A type wheel needs a flat rest on its hub, so that it doesn't rock when someone pushes it on with 40 N. The rest sits on a steel seat of 7.015 to 7.030 mm diameter, between an 8.2 mm shoulder in front and a flat steel arm 1.17 mm behind it. Around the seat the arm is a full round of 18 mm diameter, which backs the rest. The wheel's back lies level with the shoulder's rear face and has an 8.3 mm bore. The wheel's driving pin passes outside, with its inner edge at 10.95 mm radius. The rest must not rattle or turn loosely. 100,000 a year are needed, for indoor use.

The gap between shoulder and arm will vary a little, and a rest that mustn't rattle has to give. Acetal does that, and the dished ring comes finished from a simple mould parted at its back.

It is 1.2 mm thick in a 1.17 mm gap, so it is squeezed by 0.03 mm. Its 6.95 mm bore is up to 0.08 mm tight on the seat, a stretch of about 1.2%, which acetal takes easily.

The outside is 18 mm, leaving almost 2 mm to the driving pin. The face is dished 0.4 mm deep, so the wheel bears on an outer land from 14.6 mm to the rim. A wide land resists rocking better than a full face that might be high in the middle. Its 86 mm² carry the 40 N at about 0.5 MPa. The rim has 1° of draft toward the front.

The model, in build123d:

```python
"""Hub disc."""

from math import radians, tan
from build123d import *

NOSE_D = 8.2
SEAT_D = 7
SEAT_PRESS = 0.03
DISC_D, DISC_T, DISH_D, DISH_FLOOR_D, DISH_DEPTH = 18, 1.2, 14.6, 13, 0.4
DISC_PRESS = 0.08
DISC_BORE = SEAT_D + SEAT_PRESS - DISC_PRESS


def section(*points):
    """Half a section through the axis, from (radius, z) points."""
    with BuildSketch(Plane.XZ) as half:
        Polygon(*points, align=None)
    return half.sketch


lean = DISC_T * tan(radians(1))
with BuildPart() as disc:
    revolve(section((DISC_BORE / 2, -DISC_T), (DISC_D / 2, -DISC_T), (DISC_D / 2 - lean, 0), (DISH_D / 2, 0), (DISH_FLOOR_D / 2, -DISH_DEPTH),
                    (NOSE_D / 2, 0), (DISC_BORE / 2, 0)), Axis.Z)

result = disc.part
```
